Between a motor's rear bracket and its encoder cover there is a joint to seal to IP55. The two castings meet metal to metal further in, which leaves a fixed gap of 0.6 mm for you.

The joint is 60 mm square, its corners relieved to R5.5 round points on a 70 mm circle, and the shoulders beside these reliefs rounded to R3. From the centre of the square, a round deck of 53.97 mm stands up inside it. Four M3 cover screws cross the joint on a 60 mm circle, at 60° from horizontal and every 90°. On the same circle, at 30° and every 90°, other screw heads lie in open sinks 5.8 mm across, which lead into the motor, so water mustn't reach them. The cover screws' heads sit outside in the wet, and water can run down their 3.4 mm holes in the cover. The cover's own 54 mm bore, which goes over the deck, has a 0.3 mm lead-in at the joint. Expect 80 °C and some oil mist. Yearly need: 60,000.

Because the castings set the gap, thickness is the one size that makes the seal. Sheet of 0.8 mm is squeezed to 0.6 mm, a quarter, and overtightened screws can't crush it further. Nitrile stands the oil mist and 80 °C.

The gasket is cut from sheet on a steel-rule die. Its outside follows the joint, and its 54 mm bore fits over the deck, which centres it during assembly. Only the four cover screws get holes, 3.4 mm wide. Over the other four screws the sheet is left whole, and the land outside their sinks keeps water out of them.

The narrowest web of rubber is 1.3 mm, between a screw hole and the bore. It has to seal too, against water that runs down the screw, and the cover's lead-in leaves only 1.3 − 0.3 = 1.0 mm of it squeezed. That is the narrowest sealing land. The next is 30 − 26 − 2.9 = 1.1 mm, outside the sinks. Those are the places to watch in the water test.

The part in FreeCAD (millimetres):

```python
"""Cover gasket."""

import math
import FreeCAD as App
import Part
from FreeCAD import Vector

SIZE = 60
BOLT_CIRCLE = 70
RELIEF_R = 5.5  # room for the mounting screws
SHOULDER_R = 3
CLEAR = {2: 2.4, 2.5: 2.9, 3: 3.4}
LOBE_CIRCLE = 60  # one screw in each of the section's eight lobes
COVER_SCREW_ANGLE = 60
GASKET_T, GASKET_BORE = 0.8, 54  # squeezed by a quarter


def polar(radius, angle):
    return radius * math.cos(math.radians(angle)), radius * math.sin(math.radians(angle))


def circle_of(diameter, count, start):
    return [polar(diameter / 2, start + 360 * k / count) for k in range(count)]


BOLTS = circle_of(BOLT_CIRCLE, 4, 45)
COVER_SCREWS = circle_of(LOBE_CIRCLE, 4, COVER_SCREW_ANGLE)
LOBE = BOLTS[0][0] - RELIEF_R  # half the width of a flat of the body


def body(height):
    """The square section with its corners relieved."""
    block = Part.makeBox(SIZE, SIZE, height, Vector(-SIZE / 2, -SIZE / 2, 0))
    corners = [
        Part.makeBox(SIZE, SIZE, height, Vector(x, y, 0))
        for x in (LOBE, -LOBE - SIZE)
        for y in (LOBE, -LOBE - SIZE)
    ]
    block = block.cut(corners)

    def is_inner(edge):
        c = edge.CenterOfMass
        return max(abs(c.x), abs(c.y)) < SIZE / 2 - 1

    upright = [e for e in block.Edges if e.BoundBox.ZLength > height / 2]
    block = block.makeFillet(RELIEF_R, [e for e in upright if is_inner(e)])

    def is_shoulder(edge):
        c = edge.CenterOfMass
        return max(abs(c.x), abs(c.y)) > SIZE / 2 - 1

    upright = [e for e in block.Edges if e.BoundBox.ZLength > height / 2]
    return block.makeFillet(SHOULDER_R, [e for e in upright if is_shoulder(e)])


bore = Part.makeCylinder(GASKET_BORE / 2, GASKET_T)
screw_holes = [Part.makeCylinder(CLEAR[3] / 2, GASKET_T, Vector(x, y, 0)) for x, y in COVER_SCREWS]
gasket = body(GASKET_T).cut([bore] + screw_holes)

result = gasket
Part.show(result)
```
